Air separates the low- and high-voltage coils of a dry transformer, and a solid screen must divide that gap so that a 75 kV impulse can't strike straight across, while cooling air still rises on both sides. Both coils are oblong, with arcs centred 25 mm before and behind the limb's axis: from those centres the inner coil reaches 135.5 mm, or 141 mm at its terminal bar, and the outer coil's bore is at 172 mm. Four blocks at each end have slots from 154 to 159 mm radius, with their floors 6 mm below and 734 mm above the coils' lower end, and the upper ones creep down as rubber pads settle; allow for 1,500 screens a year and storage at −25 °C.

The screen is a thin oblong shell, wound from glass cloth and film on a mandrel and cured. Winding gives the closed shape without a seam for a discharge to follow.

Its inner radius is 155 mm and its wall 3 mm. At the terminal bar, where the gap is narrowest, that leaves 14 mm of air on each side. If those 28 mm took the whole impulse they would see 75 / 28 = 2.7 kV/mm, so this place has to be proved on test. Elsewhere the inner air space widens to 19.5 mm.

The wall stands in the 5 mm slots with 1 mm to spare on each side, which allows for the scatter of a wound part.

The height is 737 mm. Standing on the lower slot floors, the shell overlaps the coils by 6 mm at the bottom and 3 mm at the top, so a discharge has to go round its ends. The last 3 mm below the upper slot floors stay free: the pads can settle without the blocks pressing on the shell.

The part in CadQuery (millimetres):

```python
"""Barrier. z = 0 is its lower edge, 6 mm below the coils' lower end."""

import cadquery as cq

COIL_H = 728
ARC_Y = 25  # the coils are oblong: their two arcs are centred this far before and behind the limb's axis
BARRIER_R, BARRIER_T, BARRIER_OVER = 155, 3, 6
BARRIER_PLAY = 3  # lets the pads settle without loading the barrier


def oblong_ring(radius, wall):
    outer = 2 * (radius + wall)
    inner = 2 * radius
    return (
        cq.Workplane("XY")
        .slot2D(2 * ARC_Y + outer, outer, 90)
        .slot2D(2 * ARC_Y + inner, inner, 90)
    )


barrier = oblong_ring(BARRIER_R, BARRIER_T).extrude(COIL_H + 2 * BARRIER_OVER - BARRIER_PLAY)

result = barrier
```
